Water spilt round an autoclave's mouth collects in a gutter and must run by gravity into a removable bottle. Design the line between them.

Datum: the centre of the gutter's outlet, a 12.2 mm hole, at the top face of a 6 mm stainless plate. x is right, y is to the rear, z is up, in mm.

- The bottle's open funnel, 50 wide, is centred at (50, −100, −357.5). The bottle slides out forwards, so nothing may touch it.
- On the way, the line passes a rubber grommet for 12 mm tube at (50, −100, −347).
- An insulated vessel, 437 in diameter, has its vertical axis at (−162, 162) and reaches up to z −17.
- The water may be hot and may carry spilt media.
- The joint at the plate must not leak.

Make 600 a year.

The outlet and funnel are offset by 112 mm sideways, so a straight drop won't do. One bent tube in stainless 304 does the job, and it can be welded to the stainless plate without a fitting that might leak.

The tube is 12 mm outside with a 1.5 mm wall, leaving a 9 mm bore. It starts flush with the plate's top, so no water stands round a raised rim.

It first runs straight down for 87 mm to the bend corner, clearing the insulated vessel by about 4.6 mm. Then it slopes at 33° from vertical to a second corner 257 mm below the plate, and drops upright through the grommet. No part runs level, so it empties itself. Both bends have a 36 mm centreline radius, three diameters, so one bending tool serves.

The end stops 353 mm below the plate, 4.5 mm above the funnel's mouth. The bottle can slide out beneath it.

CAD program (build123d, mm):

```python
"""Gutter pipe. The origin lies on the vessel's axis, 787 below the plate's top; the brief's datum is at (162, -162, 787)."""

from build123d import *

FRONT = -345
PLATE_Z = 787
COLUMN_X = 212
GUTTER_OUTLET = (162, -162)
DRAIN_D = 12
BOTTLE_D = 124
BOTTLE_H = 307
BOTTLE_Z = 121
BOTTLE_Y = FRONT + 1
NECK_AT = 20
BOTTLE_MID = BOTTLE_Y + BOTTLE_D / 2
NECK_Y = BOTTLE_MID + NECK_AT


def route(points, r):
    with BuildLine() as path:
        FilletPolyline(points, radius=r)
    return path.wire()


GUTTER_PATH = route([(*GUTTER_OUTLET, PLATE_Z), (*GUTTER_OUTLET, 700), (COLUMN_X, NECK_Y, 530), (COLUMN_X, NECK_Y, BOTTLE_Z + BOTTLE_H + 6)], 3 * DRAIN_D)
path = GUTTER_PATH
d = DRAIN_D
wall = 1.5

with BuildPart() as bent:
    with BuildSketch(Plane(path @ 0, z_dir=path % 0)):
        Circle(d / 2)
        if wall:
            Circle(d / 2 - wall, mode=Mode.SUBTRACT)
    sweep(path=path)

result = bent.part
```
